Chain tension on our conveyor is set by M12 hexagon screws that hang in steel lugs, heads up. Vibration mustn't turn them, so we need something that locks the head and is quick to lift off when the fitter comes with a socket.

The lug's top is 60 x 30 mm. The screw's axis is 15 mm from its middle along the length. The head is 18 mm across flats and 7.5 mm high, and lies on the top. An M6 thread sits 15 mm from the middle on the other side. Loads pass 24 mm above the lug, so stay below that. Reckon with 10 N m trying to turn the screw. There's some chain oil about. 80 a year.

A flat plate with a hexagonal hole drops over the head and can't turn, because one M6 screw holds its other end. At 30 mm between the two, 10 N m is only 330 N on that screw.

The hexagon is 18.4 mm across flats: loose enough to drop on over paint, tight enough to hold. The head fits in six positions, and M12 moves 1.75 mm a turn, so tension can be locked in steps of about 0.3 mm.

At 4 mm thick the plate grips half the head's height, and the M6 button head ends well below the passing load. The outline is 60 x 28 mm, inside the lug's top, and leaves over 3 mm of steel round the hexagon.

It is laser-cut from S235, hexagon and 6.6 mm screw hole included, then tumbled and painted. No bending, no machining.

CAD program (CadQuery, mm):

```python
"""Take-up keeper. Drops over the take-up screw's head and keeps it from turning."""

import math

import cadquery as cq

LUG_SIZE = (60, 30, 56)
KEEPER_T = 4
KEEPER_REACH = 30
CLEAR = {4: 4.5, 5: 5.5, 6: 6.6, 8: 9, 10: 11, 12: 13.5, 14: 15.5, 16: 17.5, 20: 22}  # clearance holes, ISO 273
HEX = {4: (7, 2.8, 3.2), 6: (10, 4, 5.2), 8: (13, 5.3, 6.8), 10: (16, 6.4, 8.4), 12: (18, 7.5, 10.8), 16: (24, 10, 14.8)}  # flats, head, nut

result = (
    cq.Workplane("XY")
    .box(LUG_SIZE[0], LUG_SIZE[1] - 2, KEEPER_T, centered=(True, True, False))
    .edges("|Z")
    .fillet(4)
    .faces(">Z")
    .workplane(origin=(0, 0, 0))
    .pushPoints([(KEEPER_REACH / 2, 0)])
    .polygon(6, (HEX[12][0] + 0.4) / math.cos(math.pi / 6))
    .cutThruAll()
    .pushPoints([(-KEEPER_REACH / 2, 0)])
    .hole(CLEAR[6])
)
```
